We need the wetted lining of a butterfly valve's seat, one per valve, 3,000 a year. It must resist weak acids, caustic, oils and solvents from -20 to 120 °C, let the disc's rim slide on it, and seal against the pipe flanges too.

Take the valve's centre as datum, y along the pipe, z along the stem. The disc's rim is a sphere of 123.3 mm and should press in about 0.4 mm a side. Its hub ends are flat, at z ±59.5, up to 32.3 mm across, and turn through 90°; they too should press in about 0.4 mm. The stem is 19.01 mm and must be gripped. The pipe flanges close to y ±28, with bores up to 142 mm. Rubber is bonded behind the lining and supplies the spring; a stiff ring of 133 mm bore, 46 mm wide, lies behind that.

PTFE stands the whole list of liquids and slides easily. It has little spring of its own, so I keep it an even 1.2 mm, thin enough for the rubber to push it against the rim. It starts as a thin sintered sleeve, etched outside for bonding, with its stem holes drilled. Heated dies flare the ends once it lies in the ring.

The bore is 122.5 mm, 0.4 mm a side under the disc. Near each end it opens to 127 mm, which leads the rim in. Flats at z ±59.1, 32 mm wide, meet the hub ends at every angle. The 18.4 mm holes grip the stem.

The flares reach 149 mm, so they overlap the widest flange bore by 3.5 mm. The lining is 58 mm long and is squeezed 1 mm at each face. A 3 mm radius at the mouth eases the bend.

The model, in OpenSCAD:

```openscad
// Seat facing. An even skin: a sleeve that is flared over both faces once it lies in the backing ring.

$fn = 144;

POCKET_D = 156;
SEAT_BORE = 122.5;
MOUTH_D = 127;
FLARE_D = 149;
SEAT_W = 58;
FACING_T = 1.2;
MOUTH_R = 3;
HUB_FLATS = 118.2;
HUB_FLAT_W = 32;
SEAT_HOLE = 18.4;
SEAT_SLOPE = (MOUTH_D - HUB_FLATS) / (SEAT_W - HUB_FLAT_W);
eps = 0.01;

// A half section followed by its mirror image about y = 0.
function mirrored(points) = concat(
    points,
    [for (i = [len(points) - 1 : -1 : 0]) if (points[i][1] != 0) [points[i][0], -points[i][1]]]
);

// The seat's bore and the room before its flares, enlarged by skin.
// over extends the outer rim and ends, for use as a cutter.
module waterway(skin, over = 0) {
    face = SEAT_W / 2 - skin;
    mouth = MOUTH_D / 2 + skin * (1 - SEAT_SLOPE);
    round_r = MOUTH_R - skin;

    rotate([90, 0, 0]) {
        rotate_extrude()
            difference() {
                translate([0, -SEAT_W - over])
                    square([FLARE_D / 2 + over, 2 * (SEAT_W + over)]);
                // Seat ring with rounded mouths; its waist lies within the sealing band
                offset(r = round_r, $fn = 32)
                    offset(delta = -round_r)
                        polygon(mirrored([[FLARE_D, face], [mouth, face], [mouth - face * SEAT_SLOPE, 0]]));
            }

        // Sealing band, leaving a flat for each end of the disc's hub
        linear_extrude(height = SEAT_W, center = true)
            intersection() {
                circle(r = SEAT_BORE / 2 + skin);
                square([FLARE_D, HUB_FLATS + 2 * skin], center = true);
            }
    }
}

module facing() {
    difference() {
        waterway(FACING_T);
        waterway(0, eps);
        cylinder(h = 2 * POCKET_D, d = SEAT_HOLE, center = true);
    }
}

facing();
```
